A vacuum gauge leads leakage current away through a guard ring, and this part joins that ring to a circuit board which turns about the gauge's axis and lifts off with the head. The datum is the ring's flat end, Ø15.5 outside and Ø10 inside; the board's underside is 6 mm above it, with a soldering slot 6.6 × 1 mm lying crosswise at radius 29.5, and the board is 1.6 thick. On the axis stands a Ø1.5 probe at 2.9 kV, which needs 3 mm of air. Contact force should be 0.5 N or more, the board can come 1.8 mm closer, and on removal this contact must let go before the earth springs do at 2.8 mm. One per gauge makes 3,000 a year.

Tiny currents need a clean, steady touch, so I choose phosphor bronze, 0.3 mm thick, plated with gold over nickel. It is laser cut and bent; 3,000 a year don't need a stamping die.

A 6 mm wide tab goes up through the slot for soldering. Next comes a 2 mm flat that lies against the board, so the board takes the push. From there the leaf slopes down at 16° toward the axis and narrows to 2.5 mm.

It touches at radius 6.9, within the ring's flat end, at any angle of the head. The upturned tip ends 4.4 mm from the probe.

An extra bend of 5.5° over a 20.1 mm arm gives 1.9 mm of follow, less than the earth springs' 2.8, and about 0.8 N. With the board 1.8 mm closer the root sees about 350 MPa. The leaf levers about the flat's inner end, 2.75 mm from the tab, so the solder must hold the tab against a pull of about 6 N, and 11 N with the board closer. The bend takes up the lowest 0.6 mm of the slot, which leaves 6 × 1 mm of straight tab in the board; over one such face 11 N is 1.8 MPa, which solder bears.

The model, in FreeCAD:

```python
"""Guard contact, drawn as fitted: make it with the leaf bent down 5.5 degrees more.

The origin is the slot's middle on the board's underside, 6 mm above the ring's flat end; x points to the gauge's axis, z up.
"""

import FreeCAD as App
import Part
from FreeCAD import Vector
from math import copysign, cos, radians, sin

TUBE_L = 79
SUPPLY_Z = 85
TAB_L = 2.8
TAB_SLOT = (4, 1)
CONTACT_W, CONTACT_TIP_W, CONTACT_T, CONTACT_R, CONTACT_FLAT, TIP_ANGLE, TIP_L = 6, 2.5, 0.3, 0.6, 2, 25, 1.5
FINGER_SLOPE = 16


def ramp(drop, angle, radius):
    """The end of a leaf that slopes down by drop to a spoon tip: bend, straight, bend, straight."""
    return -angle, (drop - 2 * radius * (1 - cos(radians(angle)))) / sin(radians(angle)), angle + TIP_ANGLE, TIP_L


CONTACT_MID = CONTACT_R + CONTACT_T / 2
GUARD_CONTACT = dict(width=CONTACT_W, t=CONTACT_T, r=CONTACT_R, start=(TAB_SLOT[1] / 2 - CONTACT_MID, TAB_L), heading=-90,
                     path=(TAB_L - CONTACT_R, 90, CONTACT_FLAT, *ramp(SUPPLY_Z - CONTACT_T - TUBE_L, FINGER_SLOPE, CONTACT_MID)))


def along(heading):
    return Vector(cos(radians(heading)), 0, sin(radians(heading)))


def leaf_side(path, r, start, heading, offset):
    """The edges of one side of a leaf, at offset to the left of its middle line."""
    point = start + along(heading + 90) * offset
    end = point + along(heading) * path[0]
    edges = [Part.makeLine(point, end)]
    for angle, length in zip(path[1::2], path[2::2]):
        radius = copysign(r, angle) - offset
        centre = end + along(heading + 90) * radius
        middle = centre - along(heading + angle / 2 + 90) * radius
        heading += angle
        point = centre - along(heading + 90) * radius
        edges.append(Part.Arc(end, middle, point).toShape())
        end = point + along(heading) * length
        edges.append(Part.makeLine(point, end))
    return edges, edges[0].Vertexes[0].Point, end


def strip(path, width, t, r, start, heading=0):
    origin = Vector(start[0], -width / 2, start[1])
    left, left_start, left_end = leaf_side(path, r + t / 2, origin, heading, t / 2)
    right, right_start, right_end = leaf_side(path, r + t / 2, origin, heading, -t / 2)
    edges = left + [Part.makeLine(left_end, right_end)] + right[::-1] + [Part.makeLine(right_start, left_start)]
    profile = Part.Face(Part.Wire(Part.sortEdges(edges)[0]))
    return profile.extrude(Vector(0, width, 0))


leaf = GUARD_CONTACT
root = TAB_SLOT[1] / 2 + CONTACT_FLAT
tip_w = CONTACT_TIP_W

body = strip(**leaf)
tip_x, side = max(v.X for v in body.Vertexes), leaf["width"] / 2
height = body.BoundBox.ZLength
outline = [(root, side), (tip_x, tip_w / 2), (tip_x + 1, tip_w / 2), (tip_x + 1, side + 1), (root, side + 1), (root, side)]
waste = Part.Face(Part.makePolygon([Vector(x, y, -height) for x, y in outline])).extrude(Vector(0, 0, 2 * height))
body = body.cut(waste).cut(waste.mirror(Vector(0, 0, 0), Vector(0, 1, 0)))

result = body
Part.show(result)
```
